Wanted: the moving half of a pocket clip for a hanging watch. A thumb presses its upper end and its lower end grips the cloth.

Positions are from the pivot axis.

- It turns on a 1.5 mm rivet between two fixed ears, 10.8 mm apart inside.
- The fixed plate's face lies 3.4 mm from the axis. At rest, the grip touches this face above a ridge whose foot starts 12.3 mm below the axis.
- A coil spring round the rivet, 5.2 mm across and 8.1 mm long, sits between plate and lever. Its leg pushes the lever's upper end away from the plate.
- The grip must open at least 5.5 mm, and the lever must stop itself there against the plate.
- The thumb gives up to 15 N; the spring's moment reaches 100 N·mm when open.
- The upper end stays within 14 mm of the axis, hidden by a badge.
- Cloth must not be pierced. Splashes occur. 100,000 a year.

Thumb force and opening pull against each other: a longer tail is easier to press but reaches the plate at a smaller angle. A tail of 11.5 mm stops after 30°, which lifts a grip 12 mm below the pivot by 6.2 mm. Pressed 10 mm from the pivot, it needs 100 / 10 = 10 N.

The lever is stamped from 0.6 mm mild steel and nickelled. Two flanks, 10.2 mm over their outsides, run from 9 mm below the pivot to 10 mm above and stiffen the 7.8 mm web. They leave 9.0 mm inside for the spring, and 0.3 mm a side to the fixed ears. Their holes are 1.7 mm, free on the rivet.

The lower end bends through a right angle into a jaw 6.8 mm tall, which just reaches the plate. Its edge has three teeth with flat tips 1 mm wide, so that they press into cloth without cutting it. The tail's corners are rounded to 1.5 mm for the thumb.

CAD program (OpenSCAD, mm):

```openscad
/* Clip lever: y points up and z toward the fixed plate; z = 0 is the web's outer face, and the pivot axis lies at y = 0, z = LEVER_H. */

$fn = 96;

CLIP_T = 0.6;
CLIP_BEND = 0.6;
BEND_OUT = CLIP_T + CLIP_BEND;
PIVOT_D = 1.5;
PIVOT_H = 4;
EAR_R = 2.3;
EAR_PLAY = 0.2;
LEVER_W = 10.2;
LEVER_H = 3.4;
LEVER_TAIL = 11.5;
LEVER_JAW = 12;
PAD_ROUND = 1.5;
TEETH = 3;
TOOTH_H = 0.8;
TOOTH_TIP = 1;
JAW_H = LEVER_H + PIVOT_H - CLIP_T;
LEVER_FOOT = [9, 10];
WEB_W = LEVER_W - 2 * BEND_OUT;
eps = 0.01;

// Section of a sheet bent round into a tube, standing on the x axis.
module bent_sheet(width, height = 20) {
    module core()
        translate([BEND_OUT - width / 2, BEND_OUT])
            square([width - 2 * BEND_OUT, height - 2 * BEND_OUT]);

    difference() {
        offset(r = BEND_OUT) core();
        offset(r = CLIP_BEND) core();
    }
}

// An ear in side view: it rises from the end of its bend to a round about its hole.
module ear_outline(foot, height, r) {
    hull() {
        translate([-foot[0], -eps])
            square([foot[0] + foot[1], BEND_OUT + eps]);
        translate([0, height])
            circle(r = r);
    }
}

// Two ears bent up from the sheet, with a hole through both.
module ears(width, foot, height, r, hole) {
    intersection() {
        rotate([90, 0, 0])
            linear_extrude(2 * (foot[0] + foot[1]), center = true)
                bent_sheet(width);
        rotate([90, 0, 90])
            linear_extrude(2 * width, center = true)
                difference() {
                    ear_outline(foot, height, r);
                    translate([0, height])
                        circle(d = hole);
                }
    }
}

// The jaw seen along the lever, with its blunt teeth.
module jaw_outline() {
    pitch = (WEB_W - TOOTH_TIP) / (TEETH - 1);
    gap = (pitch - TOOTH_TIP) / 2;
    root = gap - TOOTH_H / tan(50);
    polygon([
        [-WEB_W / 2, -eps],
        [-WEB_W / 2, JAW_H],
        for (i = [0 : TEETH - 2])
            let (x = (i - (TEETH - 2) / 2) * pitch)
                each [
                    [x - gap, JAW_H],
                    [x - root, JAW_H - TOOTH_H],
                    [x + root, JAW_H - TOOTH_H],
                    [x + gap, JAW_H]
                ],
        [WEB_W / 2, JAW_H],
        [WEB_W / 2, -eps]
    ]);
}

module jaw() {
    intersection() {
        translate([0, 10 - LEVER_JAW, 0])
            rotate([90, 0, 90])
                linear_extrude(2 * WEB_W, center = true)
                    bent_sheet(20);
        rotate([90, 0, 0])
            linear_extrude(LEVER_JAW + 1)
                jaw_outline();
    }
}

module web() {
    linear_extrude(CLIP_T)
        hull() {
            translate([-WEB_W / 2, BEND_OUT - LEVER_JAW])
                square([WEB_W, LEVER_JAW - BEND_OUT]);
            for (side = [-1, 1])
                translate([side * (WEB_W / 2 - PAD_ROUND), LEVER_TAIL - PAD_ROUND])
                    circle(r = PAD_ROUND);
        }
}

union() {
    jaw();
    web();
    ears(LEVER_W, LEVER_FOOT, LEVER_H, EAR_R, PIVOT_D + EAR_PLAY);
}
```
